When power fails, a pin stops a steel star on a robot joint's motor shaft. The star must then slip rather than break the gear. One friction washer lies on each face of the star and has to turn with the shaft.
- Shaft: Ø17 with two flats, 15.7 mm across.
- Star: hub Ø26, bore Ø17.3.
- A wave spring presses the stack together with 65 N, against a circlip.
- Wanted slip torque: about 0.28 N m for the pair at a friction of 0.2; up to 0.5 N m if friction rises to 0.35.
- The raised pin stands outside Ø37.
- The two washers together may take 1.5 mm of the shaft's length.
- Enclosed, dry, 0 to 50 °C.
- 15,000 a year.

Steel slipping on steel would gall, so the washer is phosphor bronze. It is blanked from 0.61 mm strip: two take 1.22 mm of the 1.5 mm allowed, and 15,000 a year suits a press tool.

The outside matches the star's hub at Ø26, so the whole hub bears. The mean radius is then about 10.9 mm, and 65 × 0.2 × 2 × 0.0109 gives 0.28 N m. Pressure is only about 0.2 MPa.

The bore copies the shaft with its two flats, 0.08 mm larger. The washer can slide along under the spring but can't turn, so all the slip happens against the star and none on spring or circlip. At 0.5 N m each washer carries 0.25 N m, or about 38 N at one end of each 6.5 mm flat. The corners of the bore are rounded by 0.61 mm, which spares the punch.

CAD program (FreeCAD, mm):

```python
"""Small friction washer."""

import math

import FreeCAD as App
import Part
from FreeCAD import Vector

bearing = "6803"
friction, shaft_flats = 0.61, 15.7
BEARINGS = {"6803": (17, 26, 5)}  # bore, outside, width
STAR_HUB = 4.5
FRICTION_PLAY = 0.08
journal, bearing_d, bearing_width = BEARINGS[bearing]


def friction_bore():
    r = (journal + FRICTION_PLAY) / 2
    flat = (shaft_flats + FRICTION_PLAY) / 2
    # Centre of the corner rounding, which touches both the circle and the flat
    cy = flat - friction
    cx = math.sqrt((r - friction) ** 2 - cy ** 2)
    angle = math.atan2(cy, cx)
    middle = (angle + math.pi / 2) / 2
    px, py = r * math.cos(angle), r * math.sin(angle)
    mx, my = cx + friction * math.cos(middle), cy + friction * math.sin(middle)

    edges = []
    for s in (1, -1):
        edges += [
            Part.Arc(Vector(s * px, -s * py, 0), Vector(s * r, 0, 0), Vector(s * px, s * py, 0)).toShape(),
            Part.Arc(Vector(s * px, s * py, 0), Vector(s * mx, s * my, 0), Vector(s * cx, s * flat, 0)).toShape(),
            Part.LineSegment(Vector(s * cx, s * flat, 0), Vector(-s * cx, s * flat, 0)).toShape(),
            Part.Arc(Vector(-s * cx, s * flat, 0), Vector(-s * mx, s * my, 0), Vector(-s * px, s * py, 0)).toShape(),
        ]
    return Part.Face(Part.Wire(edges))


part = Part.makeCylinder(journal / 2 + STAR_HUB, friction)
part = part.cut(friction_bore().extrude(Vector(0, 0, friction)))

result = part
Part.show(result)
```
